Please design the part that holds a rubber-mounted ball bearing up in its housing.

The housing has an M32 x 1 female thread, 6.2 mm long, ending upward at a shoulder where the bore drops to 28 mm. Take that shoulder as zero. Just above it lies a rubber washer, 27.5 by 20 by 1 mm, which must end up squeezed to 0.8 mm without any measuring. It then pushes down on this part.

A cone, 12 mm at its widest, spins through the middle at 60,000 rpm. It carries oil up to the bearing, and the surplus must drain back past it. An oil cartridge begins 6.5 mm below zero. The bearing is changed every few years from below, through a 34 mm bore, so the part has to come out and go back cleanly. We need 1,500 a year.

The squeeze on the washer has to come right by itself, so the disc screws up until its top face stops on the housing's shoulder. Nothing then depends on the fitter's feel.

It is turned from 304 stainless steel, whose thread stands being undone at each bearing change. The disc is 6 mm thick and threaded over its full height, which leaves 0.5 mm to the oil cartridge. A 0.7 mm chamfer on the top edge starts the M32 x 1 thread.

The 16 mm bore leaves 2 mm all round the cone for oil to drain. It is also smaller than the washer's 20 mm hole, so the washer is supported across its whole width.

A hexagon would need height that isn't there. Two blind holes, 3 mm wide and 3.5 deep on a 23 mm circle, take a pin spanner through the 34 mm bore. They leave 2 mm of metal to the bore and 3 mm to the thread's outside.

The part in build123d (millimetres):

```python
"""Bearing disc. Here z = 0 is its underside; its top face, at z = 6, meets the housing's shoulder."""

from build123d import *

BREAK = 0.3
LEAD_IN = 0.7
DISC_D, DISC_BORE, DISC_H, DISC_PINS, DISC_PIN_D, DISC_PIN_DEPTH = 32, 16, 6, 23, 3, 3.5  # M32 x 1
BEARING_DISC = ([(DISC_D, 0), (DISC_D, DISC_H, LEAD_IN)], [(DISC_BORE, 0), (DISC_BORE, DISC_H, BREAK)])


def half_section(outside, inside):
    corners = outside + inside[::-1]
    with BuildSketch(Plane.XZ) as half:
        Polygon(*[(d / 2, z) for d, z, *_ in corners], align=None)
        for d, z, size in (corner for corner in corners if len(corner) == 3):
            chamfer(half.vertices().sort_by_distance((d / 2, z))[0], size)
    return half.sketch


with BuildPart() as disc:
    revolve(half_section(*BEARING_DISC))
    with PolarLocations(DISC_PINS / 2, 2):
        Hole(DISC_PIN_D / 2, DISC_PIN_DEPTH)

result = disc.part
```
